This is the robot's front panel below its top cover; 500 a year. Datum: outer face, mid width, floor; depths are inward.

- Two charging contacts, 30 x 27 mm, at x = 0, z = 84 and 137, face out 2 mm deep. M4 standoffs stand at x = ±36, same heights, and end 3.5 mm deep.
- A steel rail 46.5 mm deep has M4 threads at x = ±85, z = 220.
- Two sonars at x = ±138, z = 160 look out through pairs of 18 mm rubber rings, 26 mm apart.
- A laser scans level at about z = 197 and needs a clear groove 40 mm deep, up to the cover's rim at 214.
- Casters, 152 mm high, swivel at x = ±203, 121 mm deep; their 125 mm wheels sweep a radius of 101 mm.
- Joints with the corners run at 45° from x = -190 and x = 214.

Keep about 50 mm off the floor. People will lean and kick with 250 N.

The panel is about 400 mm long and needs a deep step but no fine detail, so at 500 a year it is thermoformed from ABS and trimmed on a router. The wall is 3.5 mm.

The scan groove shapes the upper half. The front wall ends in a ledge at z = 181, and the panel steps back 43 mm to an upstand that lies against the rail. The side and bottom faces have 3° of draft, and outer edges are rounded to 8 mm.

Only the middle apron, 203 mm wide, comes down to about 50 mm. Outside it the edge rises to 142 mm, 17 mm above the casters' wheels; only their stems, 121 mm deep, stand higher. The lower edge turns in by up to 28 mm, which stiffens it against kicks.

The contact windows are 33 x 30 mm, 1.5 mm clear all round. Four screws into the standoffs hold the apron, and two hold the upstand. The ends follow the joint lines, with their sharp outer tips cut back by 1.5 mm.

CAD program (build123d, mm):

```python
"""Front skirt."""

import functools
from math import acos, atan2, cos, hypot, radians, sin, tan
from build123d import *

WIDTH = 580
CLEARANCE = 50
SWELL = 19  # the cover swells out over each scanner
HALF_W = WIDTH / 2 - SWELL
OPENING_R = 3
WALL = 3.5
EDGE_R = 8
LEDGE_Z, ARCH_Z, UPSTAND_Z, GROOVE, GROOVE_R, SKIRT_DRAFT = 183, 140, 230, 43, 12, 3
RETURN = [(28, 72), (12, 122)]  # depth and height of the turned-in lower edge, which narrows toward the arches
END_APRON = 104
END_ARCH_R = 62
APRON_R = 14
CORNER_CUT, SCANNER_CUT, LAND = 57, 81, 1.5  # the panels end at 45 degrees, so far from the corner
SKIRT_SCREW_Z = 220
END_SCREWS = (-85, 85)
PAD_Z, PAD_WINDOW = (84, 137), (33, 30)
SCOOP_TOP, SCOOP_FOOT, SCOOP_DEPTH = (56, 137, 31), (40, 78, 15), 7  # x, z, radius
FRONT_SCREW_Y, FRONT_SONAR_Y, FRONT_SONAR_Z, SONAR_PITCH = 36, 138, 160, 26


def scoop_outline(side, inset):
    """A drop, wide at the top."""
    (x0, z0, r0), (x1, z1, r1) = SCOOP_TOP, SCOOP_FOOT
    way, spread = atan2(z1 - z0, x1 - x0), acos((r0 - r1) / hypot(x1 - x0, z1 - z0))
    top = [(side * (x0 + (r0 - inset) * cos(way + a)), z0 + (r0 - inset) * sin(way + a)) for a in (spread, radians(180), -spread)]
    foot = [(side * (x1 + (r1 - inset) * cos(way + a)), z1 + (r1 - inset) * sin(way + a)) for a in (-spread, 0, spread)]
    with BuildSketch(Plane.XZ) as drop:
        with BuildLine():
            ThreePointArc(*top)
            Line(top[2], foot[0])
            ThreePointArc(*foot)
            Line(foot[2], top[0])
        make_face()
    return drop.sketch


@functools.cache
def skirt_form(half, apron, arch_r, wall, scoops=False):
    """The solid behind a skirt's outer face (wall = 0) or its inner face: apron, arches, ledge and upstand."""
    lean = radians(SKIRT_DRAFT)
    inset, back = wall / cos(lean) - wall * tan(lean), GROOVE + wall
    with BuildPart() as form:
        with BuildSketch(Plane.XZ.offset(-back)) as outline:
            right = [(apron - inset, CLEARANCE - 1 + inset), (apron - inset, ARCH_Z + inset), (half - inset, ARCH_Z + inset), (half - inset, LEDGE_Z - inset)]
            Polygon(*right, *[(-x, z) for x, z in reversed(right)], align=None)
            for (x, z), r in zip(right, (APRON_R - inset, arch_r + inset, APRON_R - inset, APRON_R - inset)):
                fillet([v for v in outline.vertices() if hypot(abs(v.X) - x, v.Y - z) < 0.01], r)
        extrude(amount=GROOVE, taper=SKIRT_DRAFT)
        fillet(form.edges().group_by(Axis.Y)[0], EDGE_R - wall)
        with Locations((0, back, ARCH_Z)):
            Box(2 * (half + 30 + wall), 10, 2 * (UPSTAND_Z - ARCH_Z + 25 + wall), align=(Align.CENTER, Align.MIN, Align.CENTER))
        fillet(form.faces().filter_by(Plane.XZ).sort_by(Axis.Y)[1].inner_wires()[0].edges(), GROOVE_R + wall)
        for side in (-1, 1) if scoops else ():
            grow = wall * tan(radians(22.5))
            loft([Pos(0, wall + depth, 0) * scoop_outline(side, depth - grow) for depth in (-1, SCOOP_DEPTH)], ruled=True, mode=Mode.SUBTRACT)
        if scoops:
            fillet([e for f in form.faces().filter_by(Plane.XZ).group_by(Axis.Y)[1] for e in f.edges()], 8 + wall)
            fillet([e for w in form.faces().filter_by(Plane.XZ).sort_by(Axis.Y)[0].inner_wires() for e in w.edges()], EDGE_R - wall)
    return form.part


def skirt_plan(half, hand):
    """What is left of a skirt seen from above; hand is the side of x on which its scanner stands."""
    a, b, deep = half - SCANNER_CUT, CORNER_CUT - half, GROOVE - 3
    return [(hand * x, y) for x, y in ((a - LAND, -5), (a - LAND, LAND), (a - deep, deep), (a - deep, 2 * deep), (b + deep, 2 * deep), (b + deep, deep), (b + LAND, LAND), (b + LAND, -5))][::hand]


@functools.cache
def skirt_shell(half, apron, arch_r, hand, screws, scoops=False):
    with BuildPart() as shell:
        add(skirt_form(half, apron, arch_r, 0, scoops))
        add(skirt_form(half, apron, arch_r, WALL, scoops), mode=Mode.SUBTRACT)
        with BuildSketch():
            Polygon(*skirt_plan(half, hand), align=None)
        extrude(amount=UPSTAND_Z, mode=Mode.INTERSECT)
        with BuildSketch(Plane.YZ):
            Polygon((RETURN[1][0], ARCH_Z + 20), *RETURN[::-1], (RETURN[0][0], 0), (2 * GROOVE, 0), (2 * GROOVE, ARCH_Z + 20), align=None)
        extrude(amount=half, both=True, mode=Mode.SUBTRACT)
        with BuildSketch(Plane.XZ):  # screw holes behind the cover's rim
            with Locations([(x, SKIRT_SCREW_Z) for x in screws]):
                Circle(2.75)
        extrude(amount=-2 * GROOVE, mode=Mode.SUBTRACT)
    return shell.part


with BuildPart() as skirt:
    add(skirt_shell(HALF_W, END_APRON, END_ARCH_R, -1, END_SCREWS))
    with BuildSketch(Plane.XZ):
        with Locations([(0, z) for z in PAD_Z]):
            RectangleRounded(*PAD_WINDOW, OPENING_R)
            with GridLocations(2 * FRONT_SCREW_Y, 0, 2, 1):
                Circle(2.5)
        with Locations((-FRONT_SONAR_Y, FRONT_SONAR_Z), (FRONT_SONAR_Y, FRONT_SONAR_Z)):
            with GridLocations(SONAR_PITCH, 0, 2, 1):
                Circle(9)
    extrude(amount=6, both=True, mode=Mode.SUBTRACT)

result = skirt.part
```
